Axle for one planet gear in a robot joint's reducer, held between two aluminium carrier plates. Measure from the inner face of the front plate.

The front plate has an 8 mm hole with a flat floor 7.7 mm deep; the last 0.6 mm, beyond the reamer's reach, is only 7.8 mm wide. The rear plate's face is 16.2 mm away; it is 7.8 mm thick with a 6 mm through hole. That plate goes on last, over three pins at once.

Between the plates run a K8x11x13 needle cage with 10 mm needles and, against each plate, a washer 0.5 mm thick with an 8.1 mm bore.

The gear loads the pin midway with 1.1 kN continuously and 3.3 kN at peak, and turns on it at up to 490 rpm in grease. 4,500 a year.

The needles run directly on the pin, so it is 100Cr6, turned, hardened to 60 HRC and ground. Supported at the plates' inner faces, it bends at peak with 3,314 × (16.2/4 - 10/8) / 50 = 185 MPa.

It has three diameters:
- **8.03 mm** at the front, a 0.03 mm press into the plate, with a long 0.8 mm lead-in;
- **7.995 mm** for needles and washers, which slide on from the rear;
- **5.96 mm** at the rear, a sliding fit filled with retaining compound, so the last plate goes over all three pins without force.

The rear shoulder ends 0.25 mm short of the plate, still inside the washer. The plate therefore seats on its own supports and not on the pins. The tip stays 0.5 mm below the plate's outer face.

CAD program (CadQuery, mm):

```python
"""Planet pin. Pressed into the front plate and bonded in the rear plate; between them it is the inner race of a K8x11x13.
z runs to the rear, and the front plate's inner face is at z = 12.7."""

import cadquery as cq

LEAD_IN = 0.5
NEEDLE_PLAY = 0.005
WASHER_T = 0.5
POST_END_Z = 28.9
PIN_D, PIN_Z, PIN_PRESS, PIN_LEAD_IN, PIN_RACE_Z = 8, 5, 0.03, 0.8, 12.5  # it stops on a flat floor
PIN_SHOULDER_Z = POST_END_Z - WASHER_T / 2  # clear of the rear plate, and still inside the washer
PIN_END_D, PIN_END_Z, PIN_END_PLAY = 6, 36.2, 0.04

RACE_D = PIN_D - NEEDLE_PLAY

d, end_d = PIN_D + PIN_PRESS, PIN_END_D - PIN_END_PLAY
pin = (
    cq.Workplane("XY", origin=(0, 0, PIN_Z))
    .circle(d / 2)
    .extrude(PIN_RACE_Z - PIN_Z)
    .faces("<Z")
    .edges()
    .chamfer(PIN_LEAD_IN)
    .faces(">Z")
    .workplane()
    .circle(RACE_D / 2)
    .extrude(PIN_SHOULDER_Z - PIN_RACE_Z)
    .faces(">Z")
    .workplane()
    .circle(end_d / 2)
    .extrude(PIN_END_Z - PIN_SHOULDER_Z)
    .faces(">Z")
    .edges()
    .chamfer(LEAD_IN)
)

result = pin
```
